- Fills the gap between a grab's lifting hood and the bay plate it is bolted to, on one long side.
- The gap is 3 mm by design, but welding may make it 1 to 6.
- Datum: middle of the hood's lower edge. Five fitted bolts with 17 mm shanks cross the gap at a pitch of 241, 36 up.
- The bay plate behind reaches 70 up and is 1,018 wide at its top.
- The hood is already in place when the gap is measured. The filler goes in from below, where 117 mm of height is free.
- It is only clamped; the shanks carry the load.
- Seawater, and it may be changed at sea. Four needed a year at the usual thickness.

Since the gap is known only once the hood is on, the filler slides up from below. Its five slots are open at the top, so it passes the shanks and can be changed at sea with the bolts only loosened. A strip with closed holes would go in from below too, but all five bolts would have to be drawn first.

The slots are 18 wide for 17 mm shanks and end round the bolts' centres, 36 up. Below them 27 mm of solid strip holds the piece together. At 60 high it passes through the free 117 mm, and at 1,010 long it stays on the bay plate to its top.

It is laser cut from 3 mm stainless 316 sheet. The same outline can be cut from 1 to 6 mm sheet to suit each weldment. Paint would creep under the clamp and change the thickness, so the steel is left bare and passivated.

CAD program (CadQuery, mm):

```python
"""Hood shim. It slides up between bay plate and hood. Drawn flat: Y is up, Z runs across the gap."""

import cadquery as cq

BAND_BOLT_X = [241 * k for k in range(-2, 3)]
BAND_BOLT_H = 36
FIT_D = 17
HOOD_SHIM_T, HOOD_SHIM_L, HOOD_SHIM_H = 3, 1010, 60  # picked from 1 to 6 thick to suit the weldments
STANDING = (True, False, False)

shim = (
    cq.Workplane("XY")
    .box(HOOD_SHIM_L, HOOD_SHIM_H, HOOD_SHIM_T, centered=STANDING)
    .pushPoints([(x, HOOD_SHIM_H) for x in BAND_BOLT_X])
    .slot2D(2 * (HOOD_SHIM_H - BAND_BOLT_H) + FIT_D + 1, FIT_D + 1, 90)
    .cutBlind(HOOD_SHIM_T)
)

result = shim
```
